Job: close the battery bay in a quadcopter's tail, and open by finger without tools. The pack weighs 82 g; allow for a knock of ten times gravity, so 8 N on the door.

Coordinates in mm: x from the craft's middle, y aft of the rotors' centre, z from the ground. The opening is 36.4 wide, from the floor at z 110.3 up to z 129. Steps at both sides stop the door at y 70.25. The pack, with its pull ribbon, ends at y 70.2.

At the top, the body has a notch on each side, out to x ±20.4, from y 70.2 to 72.4 and with its bottom at z 126.8. The upper shell closes both at z 129. The floor is 1.3 thick and has a slot from x 4.6 to 10.4 and y 70.2 to 72.4.

The door must swing up by 90° so that the pack can slide out. 50,000 a year.

Hinge and latch are moulded into the door, so it is one ABS piece without pins or springs to assemble. It is a 2 mm plate, 36 mm wide. At its top, 2 mm pins stand out 2.2 mm on each side and lie in the body's notches.

Two slots free a strip along the lower edge as a spring, fixed at x −12. Near its free end a bolt reaches 0.8 mm into the floor's slot. To lift the bolt's near end by that much, the 2.1 mm high strip bends over 17 mm: 1.5 × 2.1 × 0.8/17² = 0.9% strain, acceptable for ABS. The bolt has a ramp, so the door snaps shut when pushed.

The pack's push on the door reaches the bolt through this strip and bends it fore and aft. A ledge therefore deepens it from 2 to 4.4 mm, which makes it about ten times stiffer that way. A tab behind the bolt takes the fingertip, and three raised ridges give grip.

CAD program (CadQuery, mm):

```python
"""Battery door. Hangs on two pins."""

import cadquery as cq

SEAM_Z = 129
WALL = 1.3
PLAY = 0.1
BELLY_Z = 109
FLOOR_Z = BELLY_Z + WALL
DOOR_Y = 71.3
DOOR_T = 2
DOOR_HALF = 18
DOOR_PIN_L = 2.2
DOOR_AXIS_Z, DOOR_FOOT_Z = SEAM_Z - DOOR_T / 2 - PLAY, FLOOR_Z + 0.3
DOOR_GRIPS, DOOR_GRIP, DOOR_GRIP_PITCH, DOOR_GRIP_Z = 3, (24, 1.1), 2.4, 119.4
LATCH_X = (-12, 10)
LATCH_H = 2.1
LATCH_LEDGE = 2.4
LATCH_TAB = 4
LATCH_SLOT = 1.9
BOLT_X, BOLT_DEPTH, BOLT_TIP = (5, 10), 0.8, 0.6


def slab(xs, ys, zs):
    low, high = zip(xs, ys, zs)
    return cq.Workplane("XY", origin=low).box(*(b - a for a, b in zip(low, high)), centered=False)


root, tip = LATCH_X
beam_top = DOOR_FOOT_Z + LATCH_H
inside, outside = DOOR_Y - DOOR_T / 2, DOOR_Y + DOOR_T / 2

door = slab((-DOOR_HALF, DOOR_HALF), (inside, outside), (DOOR_FOOT_Z, DOOR_AXIS_Z))
pins = (
    cq.Workplane("YZ")
    .center(DOOR_Y, DOOR_AXIS_Z)
    .circle(DOOR_T / 2)
    .extrude(DOOR_HALF + DOOR_PIN_L, both=True)
)
door = door.union(pins)

# two slots free the beam
door = door.cut(slab((root, tip + WALL), (inside, outside), (beam_top, beam_top + LATCH_SLOT)))
door = door.cut(slab((tip, tip + WALL), (inside, outside), (DOOR_FOOT_Z, beam_top)))

# a ledge stiffens the beam against the battery's push
ledge = (
    cq.Workplane("YZ", origin=(-DOOR_HALF, 0, 0))
    .polyline([
        (outside, DOOR_FOOT_Z),
        (outside + LATCH_LEDGE, DOOR_FOOT_Z + PLAY),
        (outside + LATCH_LEDGE, beam_top - PLAY),
        (outside, beam_top),
    ])
    .close()
    .extrude(DOOR_HALF + BOLT_X[0])
)
door = door.union(ledge)

# the bolt with its ramp, and the finger tab
bolt = (
    cq.Workplane("YZ", origin=(BOLT_X[0], 0, 0))
    .polyline([
        (inside, DOOR_FOOT_Z),
        (outside - BOLT_TIP, FLOOR_Z - BOLT_DEPTH),
        (outside, FLOOR_Z - BOLT_DEPTH),
        (outside, DOOR_FOOT_Z),
        (outside + LATCH_TAB, DOOR_FOOT_Z + 2 * PLAY),
        (outside + LATCH_TAB, beam_top - 2 * PLAY),
        (outside, beam_top),
        (inside, beam_top),
    ])
    .close()
    .extrude(BOLT_X[1] - BOLT_X[0])
)
door = door.union(bolt)

grips = (
    cq.Workplane("XZ", origin=(0, outside, DOOR_GRIP_Z))
    .rarray(1, DOOR_GRIP_PITCH, 1, DOOR_GRIPS)
    .slot2D(*DOOR_GRIP)
    .extrude(-0.5)
)
door = door.union(grips)

result = door
```
